This shell guards a mini quadcopter's four rotors from the sides and above, and walls its body. Datum: craft centre, z up from the ground, nose to -y; mm.
- Rotors: 30 across, axes (±27.5, ±19), tops z 22.5.
- Lower frame: deck z 17.7, flange down to 16.3; pegs 1.2 x 3 at (±27.5, ±35.9) and (±43, ±10.05); 1.2 x 4 screws from below at (±9.8, ±22.6); a gate stub, 1.2 wide and 0.7 high from z 16.3, stands 0.5 out from x 44.05 at y 9.55.
- Battery pack: top z 16.15, slides out rearward under the shell.
- Cover: sits at z 28, 20.4 x 54.4; 3 wide hooks at y ±14 catch at x ±9.1, z 22.8.
- Nose, face y -28.7: bezel 6.5 x 12.2 x 1 centred at z 19.6, with 1.2 pegs, 2.3 long, at (±2.45, z 18.8); camera barrel 4.5 at z 22.5, base 8 wide; light guide 2.6 x 3.8 at z 16.5.
- A 0.9 W module inside needs air.
- Knock: 28 N sideways. Craft limit 100 x 85. Yearly: 200,000.

The knock will strain slender guards past yield, so I mould the shell in impact-grade PP, which bends before it breaks. One oval cage, 35 x 75, surrounds each pair of rotors, and both blend into the body: 90 x 75 overall.

The wall is 0.9 mm thick and stands 1.6 mm off the blades at the sides; the bosses over the end pegs come nearest, 0.8 mm off. Five windows in each cage, 8.7 mm high, save mass and let air in; posts 6.2 mm wide remain over the pegs. Two oval ribs, 1 mm wide, and a spine close the top with gaps of less than 5 mm.

The holes for the lower frame's pegs are six-sided, 1.06 mm across flats, so a 1.2 mm peg crushes into flats instead of splitting a round boss. Countersinks catch the tips. The bezel's pegs press into round holes of 1.11 mm.

The camera's hole is 4.44 mm and grips the barrel; two cheeks keep its base upright. Five slots in the rear wall let the warm air out. Four slides form the outer wall, windows and nose, and the windows widen outward so that the slides draw.

The model, in CadQuery:

```python
"""Upper frame."""

from math import cos, hypot, radians, sin, tan
import cadquery as cq

ROTOR_X, ROTOR_Y = 27.5, 19
CORNERS = [(1, -1), (-1, -1), (-1, 1), (1, 1)]  # front left, front right, rear right, rear left
SCREW_L = 4
PILOT_D = 0.95
CAGE_R, CAGE_Y, BODY_R, BODY_Y, BLEND_R = 17.5, 20, 11, 17, 4
SKIRT_Z, DECK_Z, RIM_Z, TOP_Z = 16.3, 17.7, 26.7, 28
SKIN, RIM_W = 0.9, 1.25
DRAFT, LEAN = 0.6, 0.1  # least draft in degrees, and as the lean of a wall over its height
ROOM_R, SKIRT_LEAD_IN = 9.65, 0.35
PANEL_Y, PANEL_DEPTH = 15.5, 0.3
SILL_Z, LINTEL_Z, POST_W, WINDOW_R = 17.65, 26.35, 6.2, 1
JAMB_ANGLE, JAMB_FACING = 164, 56  # where the inner window starts on the cage, and the way its jamb faces
RIB_RADII, RIB_W, RIB_Z, RIB_T = (11.5, 6.2), 1, RIM_Z, 1.1
SPINE_W, SPINE_Y, TIE_W = 3.2, 21.5, 1.4
NOSE_Y, BEZEL_Z, BEZEL_W, BEZEL_H, BEZEL_T = -28.7, 19.6, 6.5, 12.2, 1
LENS_Z = 22.5
LIGHT_Z = 16.5
LIGHT_H = 3.8
LENS_D = 4.5
GUIDE_COLLAR_W = 2.6
BEZEL_PEGS, BEZEL_SEAT_W, BEZEL_SEAT_Y, BEZEL_GRIP = [(2.45, 18.8), (-2.45, 18.8)], 2.2, -25.4, 0.09
VENT_W, VENT_H, VENT_PITCH, VENTS, NICK_X, NICK_W, NICK_DEPTH = 1.3, 7, 2.5, 5, 3.2, 4, 0.5
CAMERA_W, CAMERA_BACK, CAMERA_GRIP = 8, -22.8, 0.06
HOOK_Y = 14
HOOK_W = 3
CATCH_X = 9.1
CATCH_Z = 22.8
SHELL_SCREW_X = 9.8
SHELL_SCREW_Y = 22.6
END_ANGLE = 90
SIDE_ANGLE = -30
END_REACH = 16.9
SIDE_REACH = 17.9
PEG_D, PEG_L, PEG_GRIP = 1.2, 3, 0.14  # round pegs crush into the flats of six-sided holes
PEG_TIP_D = 0.6
PEG_MOUTH_D = 1.7
GATE_W, GATE_H, GATE_STUB = 1.2, 0.7, 0.5  # stub of the lower frame's gate, beside its rear left side peg


def polar(r, angle, x=0, y=0):
    return x + r * cos(radians(angle)), y + r * sin(radians(angle))


def fourfold(x, y):
    return [(sx * x, sy * y) for sx, sy in CORNERS]


END_POST = polar(END_REACH, END_ANGLE, ROTOR_X, ROTOR_Y)
SIDE_POST = polar(SIDE_REACH, SIDE_ANGLE, ROTOR_X, ROTOR_Y)
GATE_Y = SIDE_POST[1] - 0.5


def level(z):
    return cq.Workplane("XY", origin=(0, 0, z))


def across(y):
    """The plane at y whose sketch axes are x and z; it faces the nose."""
    return cq.Workplane("XZ", origin=(0, y, 0))


def widening(length, angle=DRAFT):
    """How far a drafted wall moves out over a length."""
    return length * tan(radians(angle))


def oval(section, reach):
    """A section (radius, z) carried round an oval whose end centres lie at y = +reach and -reach."""
    half = (
        across(reach)
        .polyline(section).close().revolve(180, (0, 0, 0), (0, 1, 0))
        .polyline(section).close().extrude(2 * reach)
    )
    return half.union(half.rotate((0, 0, 0), (0, 0, 1), 180))


def on_four_corners(shape):
    """A feature of the rear left corner and its three mirror images."""
    return shape.mirror("YZ", union=True).mirror("XZ", union=True)


def plan(inset, z):
    """The craft from above: two cages and the body, blended into one outline."""
    r = CAGE_R - inset
    side, cage_end, body_end = ROTOR_X + r, CAGE_Y + r, BODY_Y + BODY_R - inset
    (bx, by), (mx, my), (cx, cy) = blend_points(inset)
    return (
        level(z)
        .moveTo(side, -CAGE_Y)
        .lineTo(side, CAGE_Y)
        .threePointArc((ROTOR_X, cage_end), (cx, cy))
        .threePointArc((mx, my), (bx, by))
        .threePointArc((0, body_end), (-bx, by))
        .threePointArc((-mx, my), (-cx, cy))
        .threePointArc((-ROTOR_X, cage_end), (-side, CAGE_Y))
        .lineTo(-side, -CAGE_Y)
        .threePointArc((-ROTOR_X, -cage_end), (-cx, -cy))
        .threePointArc((-mx, -my), (-bx, -by))
        .threePointArc((0, -body_end), (bx, -by))
        .threePointArc((mx, -my), (cx, -cy))
        .threePointArc((ROTOR_X, -cage_end), (side, -CAGE_Y))
        .close()
    )


def blend_points(inset):
    """Start, middle and end of the hollow blend from the body's end to the cage."""
    body, cage = cq.Vector(0, BODY_Y, 0), cq.Vector(ROTOR_X, CAGE_Y, 0)
    a, b, d = BODY_R + BLEND_R, CAGE_R + BLEND_R, (cage - body).Length
    along, way = (a * a - b * b + d * d) / (2 * d), (cage - body).normalized()
    centre = body + way * along + cq.Vector(-way.y, way.x, 0) * (a * a - along * along) ** 0.5
    ways = [(body - centre).normalized(), cq.Vector(0, -1, 0), (cage - centre).normalized()]
    return [(centre + w * (BLEND_R + inset)).toTuple()[:2] for w in ways]


def cage_room():
    inner, rim = CAGE_R - SKIN, CAGE_R - RIM_W
    return oval([(0, DECK_Z), (inner, DECK_Z), (inner - 1.4 * LEAN, RIM_Z), (rim + 0.03, RIM_Z), (rim, TOP_Z), (0, TOP_Z)], CAGE_Y)


def body_room():
    return oval([(0, DECK_Z), (ROOM_R, DECK_Z), (ROOM_R + LEAN, TOP_Z), (0, TOP_Z)], BODY_Y)


def skirt_room():
    """The rebate inside the skirt, which takes the lower frame's flange."""
    top, bottom = plan(SKIN, DECK_Z), plan(SKIN - widening(10, 1), DECK_Z - 10)
    room = cq.Workplane(obj=cq.Solid.makeLoft([top.val(), bottom.val()]))
    # A chamfer leads the pack's tail out under the rear skirt
    r = BODY_R - SKIN
    room = room.union(cq.Solid.makeCone(r + SKIRT_LEAD_IN, r - SKIRT_LEAD_IN, 2 * SKIRT_LEAD_IN, cq.Vector(0, BODY_Y, SKIRT_Z)))
    # A pocket clears the stub of the lower frame's gate
    pocket = cq.Workplane("XY").box(2 * GATE_STUB, GATE_W + 0.3, GATE_H + 0.2, centered=(True, True, False))
    return room.union(pocket.translate((ROTOR_X + CAGE_R - SKIN - 0.05, GATE_Y, SKIRT_Z)))


def window(start, end, workplane, depth):
    """A window's prism, widening outward for its slide."""

    def outline(grow):
        return (
            cq.Sketch()
            .push([((start + end) / 2, (SILL_Z + LINTEL_Z) / 2)])
            .rect(abs(end - start) + 2 * grow, LINTEL_Z - SILL_Z + 2 * grow)
            .reset()
            .vertices()
            .fillet(WINDOW_R + grow)
        )

    outer = outline(widening(depth)).moved(cq.Location(cq.Vector(0, 0, depth)))
    return workplane.placeSketch(outline(0), outer).loft()


def flank(x):
    """The plane at x whose sketch axes are y and z."""
    return cq.Workplane("YZ", origin=(x, 0, 0))


def jamb():
    return cq.Plane((*polar(CAGE_R - SKIN, JAMB_ANGLE, ROTOR_X, CAGE_Y), 0), (0, 0, 1), (*polar(1, JAMB_FACING), 0))


def cage_windows():
    """The inner and the outer window of the rear left corner."""
    rearward = cq.Workplane(cq.Plane((0, CAGE_Y + 3, 0), (-1, 0, 0), (0, 1, 0)))
    inner = window(-BODY_R + 3, POST_W / 2 - ROTOR_X, rearward, CAGE_R - 2)
    inner = inner.intersect(cq.Workplane(jamb()).rect(100, 100).extrude(100))
    outer = window(SIDE_POST[1] + POST_W / 2, CAGE_Y + CAGE_R + 3, flank(ROTOR_X + POST_W / 2), CAGE_R - 2)
    outer = outer.faces("<X").edges().fillet(WINDOW_R - 0.1)
    return inner, outer


def grille():
    """Two oval ribs on a flat spine, whose ties run into the rim."""
    part = level(RIB_Z).rect(TIE_W, 2 * (CAGE_Y + CAGE_R - 0.6)).extrude(RIB_T)
    for r in (CAGE_R - 0.6, *RIB_RADII):
        outer, inner = 2 * r + RIB_W, 2 * r - RIB_W
        part = part.union(
            level(RIB_Z)
            .slot2D(2 * CAGE_Y + outer, outer, 90)
            .slot2D(2 * CAGE_Y + inner, inner, 90)
            .extrude(RIB_T)
        )
    part = part.edges("|Z").filter(lambda e: abs(abs(e.Center().x) - TIE_W / 2) < 0.01).fillet(0.6)
    shoulder = [(TIE_W / 2, SPINE_Y + 0.6), (SPINE_W / 2, SPINE_Y - 1)]
    half = [*shoulder, *[(x, -y) for x, y in shoulder[::-1]]]
    part = part.union(level(RIB_Z).polyline([*[(-x, y) for x, y in half], *half[::-1]]).close().extrude(RIB_T))
    part = (
        part.edges("|Z")
        .filter(lambda e: abs(e.Center().x) < SPINE_W and SPINE_Y - 2 < abs(e.Center().y) < SPINE_Y + 1)
        .fillet(1.5)
    )
    return part.faces("|Z").edges().fillet(0.3)


def side_post(r, z):
    """The outline of the side post's boss, which runs into the wall."""
    x, y = SIDE_POST
    return (
        level(z)
        .moveTo(x + 1.5, y - r)
        .lineTo(x, y - r)
        .threePointArc((x - r, y), (x, y + r))
        .lineTo(x + 1.5, y + r)
        .close()
    )


def post_bosses():
    """The bosses behind the end post and the side post of the rear left corner."""
    foot, neck = side_post(1.15, DECK_Z), side_post(1.15 + widening(RIM_Z - DECK_Z), RIM_Z)
    part = cq.Workplane(obj=cq.Solid.makeLoft([foot.val(), neck.val()]))
    # Its head, level with the rim
    part = part.union(side_post(1.45, RIM_Z).extrude(TOP_Z - RIM_Z - 0.1).faces(">Z").edges().fillet(0.3))
    return part.union(cq.Solid.makeCone(1.1, 1.2, RIB_Z + 0.6 - DECK_Z, cq.Vector(*END_POST, DECK_Z)))


def peg_hole(depth):
    """A six-sided hole along z, countersunk to catch its peg."""
    hole = cq.Workplane("XY").polygon(6, (PEG_D - PEG_GRIP) / cos(radians(30))).extrude(depth)
    return hole.union(cq.Solid.makeCone(PEG_MOUTH_D / 2, PEG_TIP_D / 2, (PEG_MOUTH_D - PEG_TIP_D) / 2))


def bezel_hole(x, z):
    """A round hole that points rearward from the bezel's back."""
    r, depth = (PEG_D - BEZEL_GRIP) / 2, BEZEL_SEAT_Y - NOSE_Y - BEZEL_T
    return (
        cq.Workplane("XY", origin=(x, NOSE_Y + BEZEL_T, z))
        .polyline([(0, 0), (PEG_MOUTH_D / 2, 0), (r, PEG_MOUTH_D / 2 - r), (r, depth), (0, depth)])
        .close()
        .revolve(360, (0, 0, 0), (0, 1, 0))
    )


def nose_boss():
    r, out = BEZEL_W / 2, -NOSE_Y
    boss = oval([(0, out - 3.2), (r + 2.2, out - 3.2), (r + 0.45, out), (0, out)], (BEZEL_H - BEZEL_W) / 2)
    boss = boss.faces(">Z").edges().fillet(0.3)
    return boss.rotate((0, 0, 0), (1, 0, 0), 90).translate((0, 0, BEZEL_Z))


def rounds_nose_boss(edge):
    """Whether an edge lies where the boss meets the body's round end, above the skirt's edge."""
    ends = (edge.startPoint(), edge.endPoint())
    on_body = all(abs(hypot(p.x, p.y + BODY_Y) - BODY_R) < 0.01 and abs(p.x) < BEZEL_W - 1 for p in ends)
    return on_body and edge.Center().z > SKIRT_Z + 0.1


def make_upper_frame():
    # Outer wall with its rounded rim, and the two cages
    part = plan(0, SKIRT_Z).extrude(TOP_Z - SKIRT_Z)
    room = cage_room()
    for x in (ROTOR_X, -ROTOR_X):
        part = part.cut(room.translate((x, 0, 0)))
    part = part.faces(">Z").edges().fillet(0.4)
    # Boss round the bezel, blended into the nose
    part = part.union(nose_boss())
    part = part.edges().filter(rounds_nose_boss).fillet(0.8)
    part = part.cut(skirt_room()).cut(body_room())
    # Sunk panel on each flank of the body
    grow = widening(RIM_Z - DECK_Z)
    panel = (
        cq.Workplane("XY", origin=(BODY_R - PANEL_DEPTH + 1, 0, RIM_Z))
        .rect(2, 2 * PANEL_Y)
        .workplane(offset=DECK_Z - RIM_Z)
        .rect(2 + 2 * grow, 2 * PANEL_Y + 2 * grow)
        .loft()
    )
    part = part.cut(panel.mirror("YZ", union=True))
    # Windows
    for cut in cage_windows():
        part = part.cut(on_four_corners(cut))
    gap = SIDE_POST[1] - POST_W / 2
    side = window(-gap, gap, flank(ROTOR_X + CAGE_R - 2), 3)
    part = part.cut(side.mirror("YZ", union=True))
    # Grilles and post bosses
    ribs = grille()
    for x in (ROTOR_X, -ROTOR_X):
        part = part.union(ribs.translate((x, 0, 0)))
    part = part.union(on_four_corners(post_bosses()))
    # Holes for the pegs and the shell screws
    hole = peg_hole(PEG_L + 0.3).val()
    part = part.cut(
        level(DECK_Z)
        .pushPoints(fourfold(*END_POST) + fourfold(*SIDE_POST))
        .eachpoint(lambda loc: hole.moved(loc), True)
    )
    part = part.cut(
        level(DECK_Z).pushPoints(fourfold(SHELL_SCREW_X, SHELL_SCREW_Y)).circle(PILOT_D / 2).extrude(SCREW_L - 0.2)
    )
    # Recess for the bezel
    part = part.cut(across(NOSE_Y).center(0, BEZEL_Z).slot2D(BEZEL_H + 0.2, BEZEL_W + 0.2, 90).extrude(-BEZEL_T))
    # Bosses behind it, which grip the bezel's pegs
    part = part.union(
        level(DECK_Z)
        .pushPoints([(x, BEZEL_SEAT_Y - 1.3 / 2) for x, _ in BEZEL_PEGS])
        .rect(BEZEL_SEAT_W, 1.3)
        .extrude(BEZEL_SEAT_W)
    )
    for x, z in BEZEL_PEGS:
        part = part.cut(bezel_hole(x, z))
    # Openings in its floor: one grips the camera's barrel, the other passes the light guide
    part = part.cut(across(NOSE_Y).center(0, LENS_Z).circle((LENS_D - CAMERA_GRIP) / 2).extrude(-3))
    part = part.cut(
        across(NOSE_Y)
        .center(0, LIGHT_Z)
        .rect(GUIDE_COLLAR_W + 0.2, LIGHT_H + 0.2)
        .extrude(-3)
        .edges("|Y")
        .fillet(0.2)
    )
    # Cheeks that keep the camera upright
    part = part.union(
        level(DECK_Z)
        .pushPoints([(s * (CAMERA_W / 2 + 0.55), CAMERA_BACK - 3.2 / 2) for s in (1, -1)])
        .rect(0.9, 3.2)
        .extrude(LENS_Z + 2 - DECK_Z, taper=DRAFT)
    )
    # Air outlets in the rear wall, and two nail nicks under the cover's edge
    part = part.cut(
        across(BODY_Y + BODY_R)
        .center(0, LENS_Z)
        .rarray(VENT_PITCH, 1, VENTS, 1)
        .slot2D(VENT_H, VENT_W, 90)
        .extrude(3)
    )
    for x in (NICK_X, -NICK_X):
        part = part.cut(cq.Workplane("XY").box(NICK_W, 6, 2 * NICK_DEPTH).translate((x, BODY_Y + BODY_R, TOP_Z)))
    # Catches for the cover's hooks
    catch = (
        across(HOOK_Y)
        .polyline([(CATCH_X, CATCH_Z), (ROOM_R + 0.3, CATCH_Z), (ROOM_R + 0.3, CATCH_Z + 2.2), (CATCH_X, CATCH_Z + 0.7)])
        .close()
        .extrude(HOOK_W / 2 + 0.3, both=True)
    )
    return part.union(on_four_corners(catch))


result = make_upper_frame()
```
